This part joins two hollow aluminium rails at a corner of an electric vehicle's deck, where they meet at an inside angle of 120 degrees. Each rail is 30 mm wide and 150 high. Measured from the middle of its end face, it has M10 threads, 34 mm deep, at heights of ±25 mm, and 8 mm pin bores, 21 mm deep, at ±57 mm and 5 mm toward the deck's inside. The corner passes 2.5 kN of vertical shear and 1.07 kN·m of bending in the side rail's upright plane; both double on bumps. A 3 mm foam cord runs round the deck's top and bottom faces, 26.5 mm in from the outside, and must stay unbroken here. At one corner in two, a 6 mm pin below the block guides the floor plate. The vehicle works outdoors. 240 are needed a year.

Seen from the angled rail, most of the bending is twist: 1.07 x cos 30° = 0.93 kN·m. Screws would resist that only by friction, so spring pins go into the bores at ±57 mm. Each takes 0.93 / 0.114 = 8.2 kN, or 16 on a bump, below the 21 kN of a heavy 8 mm pin in single shear.

The outline is the same at every height, so I have it extruded solid in 6061, saw it to 150 mm and drill it. Each arm is 48 mm long. The M10 heads bear 15 mm from the rail, which leaves 25 mm of a 40 mm screw in the thread. Bores of 17 mm run out through the opposite outer face, so that head and key can get in.

The cord's groove, 2 mm deep, is milled into both ends with a bend of 6 mm radius. The block is symmetrical but for the guide pin's hole, so one part serves all four corners when turned over.

CAD program (FreeCAD, mm):

```python
"""Corner block. The origin is on the outer corner's edge, at half height; z is up, the side rail lies toward -x and the deck's inside toward -y."""

import math
import FreeCAD as App
import Part
from FreeCAD import Vector

CLEAR = {3: 3.4, 4: 4.5, 5: 5.5, 6: 6.6, 8: 9, 10: 11, 12: 13}
PX = Vector(1, 0, 0)
NY = Vector(0, -1, 0)
PZ = Vector(0, 0, 1)
BOTH = (1, -1)


def sin(degrees):
    return math.sin(math.radians(degrees))


def cos(degrees):
    return math.cos(math.radians(degrees))


def tan(degrees):
    return math.tan(math.radians(degrees))


RAIL_W = 30
RAIL_H = 150
RAIL_PORTS = (-25, 25)
CORD, CORD_DEEP, CORD_INSET, CORD_BEND = 3, 2, 26.5, 6  # the foam cord that seals the battery bay lies in a groove inside the screws
PIN_D = 8
PIN_L = 40
PIN_INSET = 5
PIN_HEIGHTS = (-57, 57)
CORNER_CUT = 30
MITRE = CORNER_CUT / 2
BLOCK_SIDE, BLOCK_GRIP, BLOCK_BORE = 48, 15, 17
GUIDE_PIN, GUIDE_PIN_DEEP = (6, 16), 10  # two of them find the floor plate's place


def drilled(at, along, d, depth):
    return Part.makeCylinder(d / 2, depth, at, along)


def pin_holes(middle, along, inward):
    """In the end of a rail or of a corner block; `inward` points into the deck."""
    return [drilled(middle + inward * PIN_INSET + PZ * h, along, PIN_D, PIN_L / 2 + 1) for h in PIN_HEIGHTS]


SLANT = Vector(sin(CORNER_CUT), -cos(CORNER_CUT), 0)  # along the angled rail, away from the corner
SLANT_IN = Vector(-cos(CORNER_CUT), -sin(CORNER_CUT), 0)


def cord_plan():
    """The cord's groove around the corner, run out past both ends of the block."""
    inset = CORD_INSET + CORD_BEND
    centre = Vector(-inset * tan(45 - MITRE), -inset, 0)
    halfway = (NY + SLANT_IN).normalize()
    sides = []
    for radius in (CORD_BEND + CORD / 2, CORD_BEND - CORD / 2):
        start = centre - NY * radius
        middle = centre - halfway * radius
        end = centre - SLANT_IN * radius
        sides.append((start - PX * BLOCK_SIDE, start, middle, end, end + SLANT * BLOCK_SIDE))
    a, b = sides
    return Part.Face(Part.Wire([
        Part.LineSegment(a[0], a[1]).toShape(),
        Part.Arc(a[1], a[2], a[3]).toShape(),
        Part.LineSegment(a[3], a[4]).toShape(),
        Part.LineSegment(a[4], b[4]).toShape(),
        Part.LineSegment(b[4], b[3]).toShape(),
        Part.Arc(b[3], b[2], b[1]).toShape(),
        Part.LineSegment(b[1], b[0]).toShape(),
        Part.LineSegment(b[0], a[0]).toShape(),
    ]))


BLOCK_OUTLINE = [
    Vector(-BLOCK_SIDE, 0, 0),
    Vector(-BLOCK_SIDE, -RAIL_W, 0),
    Vector(-RAIL_W * tan(45 - MITRE), -RAIL_W, 0),
    SLANT * BLOCK_SIDE + SLANT_IN * RAIL_W,
    SLANT * BLOCK_SIDE,
    Vector(0, 0, 0),
]
BLOCK_SEATS = [
    (Vector(BLOCK_GRIP - BLOCK_SIDE, -RAIL_W / 2, 0), PX),
    (SLANT * (BLOCK_SIDE - BLOCK_GRIP) + SLANT_IN * (RAIL_W / 2), SLANT * -1),
]
BLOCK_PINS = [hole for (seat, out), inward in zip(BLOCK_SEATS, (NY, SLANT_IN)) for hole in pin_holes(seat - out * BLOCK_GRIP, out, inward)]
BLOCK_GUIDE = drilled(Vector(-RAIL_W / 2 * tan(45 - MITRE), -RAIL_W / 2, -RAIL_H / 2), PZ, GUIDE_PIN[0], GUIDE_PIN_DEEP)

profile = Part.Face(Part.makePolygon(BLOCK_OUTLINE + BLOCK_OUTLINE[:1]))
block = profile.translated(PZ * (-RAIL_H / 2)).extrude(PZ * RAIL_H)
for seat, out in BLOCK_SEATS:
    block = block.cut([
        drilled(seat + PZ * h, way, d, depth)
        for h in RAIL_PORTS
        for way, d, depth in ((out, BLOCK_BORE, 2 * BLOCK_SIDE), (out * -1, CLEAR[10], BLOCK_GRIP))
    ])
for s in BOTH:
    groove = cord_plan().translated(PZ * (s * RAIL_H / 2 - CORD_DEEP))
    block = block.cut(groove.extrude(PZ * (2 * CORD_DEEP)))
block = block.cut([*BLOCK_PINS, BLOCK_GUIDE])

result = block
Part.show(result)
```
